- One-way valve in the floor of a brake-line filter basket. It lets the trailer's air out when the line is vented, even if the mesh is blocked, and stays shut in normal flow.
- Datum: upper side of the floor, which is 2 mm thick with a 3 mm hole in the middle.
- Vents: a ring from 5.2 to 11.7 mm across, crossed by four spokes 1.2 mm wide.
- The basket's inside is 14 mm across here.
- Under the floor there are 2.5 mm to the filter plug when the basket is pushed right down onto it.
- Return air comes from below, from a line at up to 8.5 bar. Normal flow presses from above with up to about 1.5 bar.
- Fitted by hand or machine without tools or extra pieces.
- Air with traces of oil, -40 to +80 °C; 100,000 a year.

An umbrella in NBR needs no spring, hinge or fastener. Its rim is 13 mm across, which covers the vents by 0.65 mm and leaves 0.5 mm to the basket's wall. That gap is narrow until the rim folds up, so the emptying time has to be tested.

The lip is 1 mm thick at the hub and 0.8 mm at its edge, thin enough to lift easily; from above, the spokes help to carry it. It is moulded 0.2 mm lower than the floor, so it is always lightly bent and lies shut without any flow.

The 3 mm stem ends in a barb of 4 mm, which is pushed through the hole and holds under the floor. The tail tapers to 2 mm to find the hole. If the line is vented suddenly with the mesh blocked, 8.5 bar on the 11.7 mm ring of vents pulls with up to 0.85 x 107.5 = 91 N until the lip folds up, more than so soft a barb can hold. So it also has to be tested, from 8.5 bar and with the mesh blocked, that the lip folds in time and the valve stays in.

Compression moulding fits so small a rubber piece. The mould parts at the top of the rim, away from the sealing edge, and the barb is soft enough to strip out. The NBR must be a low-temperature grade, low in acrylonitrile: common grades grow stiff at about -30 °C, and the lip has to lift and seal at -40 °C.

CAD program (CadQuery, mm):

```python
"""Return valve. A rubber umbrella on the vents in the basket's floor: it lifts and empties the line even if the mesh is blocked."""

import cadquery as cq

RIM_T = 2
VENT_R = (2.6, 5.9)
VALVE_R = 6.5
VALVE_T = 0.8
STEM_R = 1.5
BARB = 0.5
VALVE_PRELOAD = 0.2


def turned(points):
    """A solid of revolution about Z from (radius, height) points."""
    return cq.Workplane("XZ").polyline(points).close().revolve(360, (0, 0, 0), (0, 1, 0))


hub, lip = VENT_R[0] - 0.2, -VALVE_PRELOAD

result = turned([(0, -RIM_T - 2), (STEM_R - BARB, -RIM_T - 2), (STEM_R + BARB, -RIM_T - 0.3), (STEM_R + BARB, -RIM_T), (STEM_R, -RIM_T), (STEM_R, 0), (hub, 0),
                 (hub, 0.5), (VENT_R[1] + 0.2, lip), (VALVE_R, lip), (VALVE_R, lip + VALVE_T), (hub, 1.5), (0, 1.5)])
```
